Inside the wing and tail of a survey drone, a servo arm moves each control surface through a connecting piece. It joins two parallel 2 mm pins, 67 mm apart. At the servo it works in a slot 2.3 mm wide, at the surface's horn in one 2.5 mm wide. On its way it passes through a web opening 5 mm wide along the pins and 8.5 mm high. The servo stalls at 2.4 N m on an 8 mm arm, so the piece is pushed or pulled with up to 300 N. Play at the pins shows directly as play of the surface. There are four in each aircraft, 480 a year.

Push, not pull, settles the thickness. As a flat bar 5 mm wide and 2 mm thick in aluminium 6061, taken as pinned at both ends, it buckles sideways at π² x 69,000 x 3.33 / 67² = 505 N, against 300 N. Reckoned the same way, 1.5 mm gives only 213 N, which is too little. Two millimetres also leaves 0.15 mm on each side in the servo's slot.

At the eyes, (5 - 2.03) x 2 = 5.9 mm² of metal carries the pull at about 50 MPa.

The outline is a plain slot shape, 72 mm long overall, with round ends about the pins, so it clears the web's opening. The blank is laser cut. The eyes aren't: a cut hole is too rough for a bearing this small, so both are drilled and reamed to 2.03 mm in one jig, which also fixes their distance.

The model, in FreeCAD:

```python
"""Link."""

import FreeCAD as App
import Part
from FreeCAD import Vector

LINK = (67, 5, 2)
LINK_PIN = 2


def holes(d, places, thickness):
    return [
        Part.makeCylinder(d / 2, thickness, Vector(x, y, -thickness / 2))
        for x, y in places
    ]


def plate(face, thickness):
    """A flat piece, half of it on each side of the XY plane."""
    piece = face.extrude(Vector(0, 0, thickness))
    piece.translate(Vector(0, 0, -thickness / 2))
    return piece


length, width, thickness = LINK
r = width / 2
link = Part.Wire([
    Part.LineSegment(Vector(0, -r, 0), Vector(length, -r, 0)).toShape(),
    Part.Arc(Vector(length, -r, 0), Vector(length + r, 0, 0), Vector(length, r, 0)).toShape(),
    Part.LineSegment(Vector(length, r, 0), Vector(0, r, 0)).toShape(),
    Part.Arc(Vector(0, r, 0), Vector(-r, 0, 0), Vector(0, -r, 0)).toShape(),
])

result = plate(Part.Face(link), thickness)
result = result.cut(holes(LINK_PIN + 0.03, [(0, 0), (length, 0)], thickness))
Part.show(result)
```
